Each motor of a water-landing drone sits in a pod split along the arm; this is the half on −y. Datum: where motor axis and arm axis cross, z up, the arm toward −x.

- The motor mount has a 43 mm round platform from z = 6.9 to 10.9, and a 21.8 mm square neck back to x = −44. M2.5 threads lie in the neck's side at x = −38, z = ±7, and in the platform at y = −17.
- The arm, eight-sided and 24 mm across flats, begins at x = −44. Water can creep along it. Under it, at x = −50 and −62, stand the heads of two M3 screws, 5.7 mm across and 1.65 mm high.
- The motor's turning bell is 55.6 mm across and rises above the pod.
- A potted controller, 44 × 22 × 10 mm, lies centred with its base at z = −25. Its cooling fins, 37 mm across the row, reach down to z = −32 and need the rotor's wash. At each end of the row the heat sink has a foot, from 19.8 to 21 mm off the middle, which stands on the pod's floor at z = −28.8.
- Phase wires pass up at x = 24.
- The pod carries no thrust. Rain and spray fall into the motor's well.
- 180 a year.

Water will get in from above and along the arm, so the shape is mostly about letting it out. A 1 mm bulkhead just under the platform's top separates the motor's well from the controller's bay. A pipe with a 4 mm bore drains the well straight through the floor, and a 3 × 5 mm slot in its foot drains the bay.

PA12, powder printed, makes pipe, bulkhead, cradle and 1.2 mm skin in one piece; a mould would need several slides.

The pod is 76 mm across. Its top opening leaves 1.2 mm round the bell. The floor is at z = −30, so the fins' last 2 mm stand outside through a window, and a rim round the controller takes sealant.

Two screws enter the neck from the side, and one goes up through a post into the platform. A square sleeve runs back over the arm to x = −68, and the half ends flat at y = 0 for a bead of silicone.

The model, in FreeCAD:

```python
"""Pod half B."""

import math

import FreeCAD as App
import Part
from FreeCAD import Vector

ARM_AF = 24
ARM_PLAY, BOND = 0.5, 0.2  # play in the printed pieces round the tube, and the width of a glue line
ARM_END = 44
POD_D, POD_TOP, POD_FLOOR, POD_WALL = 76, 28, -30, 1.2
POD_DRAIN, POD_DRAIN_D = (12, 22), 4  # a pipe from the motor's well through the controller's bay
POD_WEEP = (3, 5)  # a slot in the pipe's foot lets out the water that comes along the arm
SLEEVE_AF, SLEEVE_END, POD_BOSS = 28, 68, (45, 36)
PLUG_AF = 21.8
PLATFORM_D = 43
PLATFORM_T = 4
PLUG_SCREWS, POD_SCREW_X, POD_SCREW_Z, POD_POST_Y = (50, 62), 38, 7, 17
MOTOR_D = 55.6
ESC, ESC_Z = (44, 22, 10), -25
FINS = 11
FIN_PITCH = 3.6
SIDES = (1, -1)


def polar(radius, angle):
    return radius * math.cos(math.radians(angle)), radius * math.sin(math.radians(angle))


def ring_of(diameter, count, first=0):
    return [polar(diameter / 2, first + 360 * k / count) for k in range(count)]


def boss(d, height, foot):
    return Part.makeCylinder(d / 2, height, foot)


def bore(d, depth, top, way=Vector(0, 0, -1)):
    return Part.makeCylinder(d / 2, depth, top, way)


def block(length, width, height, z, x=0, y=0):
    """A box that stands on z, centred on x and y."""
    return Part.makeBox(length, width, height, Vector(x - length / 2, y - width / 2, z))


def outline(points):
    """A polygon."""
    return Part.Face(Part.makePolygon(points + points[:1]))


def octagon(across, x):
    return outline([Vector(x, y, z) for y, z in ring_of(across / math.cos(math.pi / 8), 8, 22.5)])


MOUNT_TOP = PLUG_AF / 2


def mount_plan(length, grow=0):
    """The platform and its neck, from above."""
    radius, half, end = PLATFORM_D / 2 + grow, PLUG_AF / 2 + grow, -length - grow
    # the neck runs into the platform with a fillet of 8
    y = PLUG_AF / 2 + 8
    centre = Vector(-math.sqrt((PLATFORM_D / 2 + 8) ** 2 - y ** 2), y, 0)
    on_neck = Vector(centre.x, half, 0)
    on_disc = centre * (radius / centre.Length)
    middle = centre + ((on_neck + on_disc) * 0.5 - centre).normalize() * (8 - grow)

    def across(p):
        return Vector(p.x, -p.y, p.z)

    corner = Vector(end, half, 0)
    edges = [
        Part.LineSegment(corner, on_neck),
        Part.Arc(on_neck, middle, on_disc),
        Part.Arc(on_disc, Vector(radius, 0, 0), across(on_disc)),
        Part.Arc(across(on_disc), across(middle), across(on_neck)),
        Part.LineSegment(across(on_neck), across(corner)),
        Part.LineSegment(across(corner), corner),
    ]
    return Part.Face(Part.Wire([e.toShape() for e in edges]))


POD_INSIDE = POD_FLOOR + POD_WALL
POD_SEAT_Y, POD_POST_SEAT = 14, MOUNT_TOP - PLATFORM_T - 2.5


def make_pod_half_a():
    """The half on +y, in the motor mount's frame; its seams close on a bead of silicone."""
    r, wall, bulkhead = POD_D / 2, POD_WALL, MOUNT_TOP - BOND
    axis = (Vector(0, 0, 0), Vector(0, 0, 1), 360)

    points = [(r - 6, POD_TOP), (0, POD_TOP), (0, POD_FLOOR), (r - 7, POD_FLOOR), (r - 1, -20), (r, 12)]
    points = [Vector(x, 0, z) for x, z in points]
    start, end = points[-1], points[0]
    chord = end - start
    middle = (start + end) * 0.5 + Vector(-chord.z, 0, chord.x).normalize() * 0.7
    profile = Part.Wire(Part.makePolygon(points).Edges + [Part.Arc(start, middle, end).toShape()])
    pod = Part.Face(profile).revolve(*axis)

    ellipse = Part.Ellipse(Vector(-20, -POD_BOSS[0] / 2, 0), Vector(-20, 0, -POD_BOSS[1] / 2), Vector(-20, 0, 0))
    root = Part.Face(Part.Wire([ellipse.toShape()])).extrude(Vector(21 - ARM_END, 0, 0))
    root = root.makeChamfer(2.5, [e for e in root.Edges if e.CenterOfMass.x < 2 - ARM_END])
    pod = pod.fuse(root)

    sleeve = Part.makeBox(30, SLEEVE_AF, SLEEVE_AF, Vector(-SLEEVE_END, -SLEEVE_AF / 2, -SLEEVE_AF / 2))
    sleeve = sleeve.makeFillet(4, [e for e in sleeve.Edges if e.BoundBox.XLength > 29])
    pod = pod.fuse(sleeve).removeSplitter()

    inside = [(0, POD_INSIDE), (r - 7 - wall / 2, POD_INSIDE), (r - 1 - wall, -19.5), (r - wall, 11.5), (r - 6.3 - wall, POD_TOP - 2), (MOTOR_D / 2 + 1.2, POD_TOP - 2), (MOTOR_D / 2 + 1.2, POD_TOP), (0, POD_TOP)]
    pod = pod.cut(outline([Vector(x, 0, z) for x, z in inside]).revolve(*axis))

    # it shuts the controller's bay off from the motor
    shutter = Part.makeCylinder(r - wall / 2, 1, Vector(0, 0, bulkhead - 1))
    plan = mount_plan(ARM_END, BOND).translated(Vector(0, 0, bulkhead - 1))
    shutter = shutter.cut(plan.extrude(Vector(0, 0, 1)))
    shutter = shutter.cut(block(9, 10, 1, bulkhead - 1, PLATFORM_D / 2))  # the phase wires are sealed in here
    pod = pod.fuse(shutter).removeSplitter()

    drain = Vector(*POD_DRAIN, bulkhead)
    pod = pod.fuse(bore(POD_DRAIN_D + 2, bulkhead - POD_FLOOR, drain)).removeSplitter()
    pod = pod.cut(bore(POD_DRAIN_D, bulkhead - POD_FLOOR, drain))
    pod = pod.cut(Part.makeBox(POD_DRAIN_D, *POD_WEEP, Vector(POD_DRAIN[0], POD_DRAIN[1] - POD_WEEP[0] / 2, POD_INSIDE)))

    pod = pod.fuse(block(10, 4, 22, -11, -POD_SCREW_X, MOUNT_TOP + 2)).removeSplitter()
    pod = pod.cut(Part.makeBox(20, PLUG_AF, PLUG_AF + 0.6, Vector(-ARM_END - 0.2, -PLUG_AF / 2, -PLUG_AF / 2 - 0.3)))
    pod = pod.cut(octagon(ARM_AF + ARM_PLAY, 0.2 - ARM_END).extrude(Vector(-30, 0, 0)))

    # post up to the mount
    pod = pod.fuse(boss(8.4, MOUNT_TOP - PLATFORM_T - POD_INSIDE, Vector(0, POD_POST_Y, POD_INSIDE)))

    cradle = ESC_Z + ESC[2] - POD_INSIDE
    for end in SIDES:  # cradle for the motor controller
        pod = pod.fuse(block(5, 5, cradle + 2, POD_INSIDE, end * (ESC[0] / 2 - 0.5), ESC[1] / 2 - 0.5))
    pod = pod.fuse(block(ESC[0] + 2.8, ESC[1] + 2.8, ESC_Z + 3 - POD_INSIDE, POD_INSIDE))  # the controller is sealed into this rim
    pod = pod.removeSplitter()
    pod = pod.cut(block(ESC[0] + 0.4, ESC[1] + 0.4, cradle + 0.2, POD_INSIDE))
    pod = pod.cut(block(FINS * FIN_PITCH - 1.2, ESC[1] + 0.4, POD_WALL, POD_FLOOR))  # window for the fins

    pod = pod.cut(bore(2.8, 10, Vector(0, POD_POST_Y, MOUNT_TOP)))
    pod = pod.cut(bore(5.8, 40, Vector(0, POD_POST_Y, POD_POST_SEAT)))
    for way in SIDES:
        seat = Vector(-POD_SCREW_X, POD_SEAT_Y, way * POD_SCREW_Z)
        pod = pod.cut(bore(2.8, 6, seat, Vector(0, -1, 0)))
        pod = pod.cut(Part.makeCylinder(2.6, 12, seat, Vector(0, 1, 0)))
    for x in PLUG_SCREWS:
        pod = pod.cut(bore(6.6, 6, Vector(-x, 0, -10)))

    return pod.common(Part.makeBox(200, 100, 200, Vector(-100, 0, -100))).removeSplitter()


part = make_pod_half_a()

result = part.mirror(Vector(0, 0, 0), Vector(0, 1, 0))
Part.show(result)
```
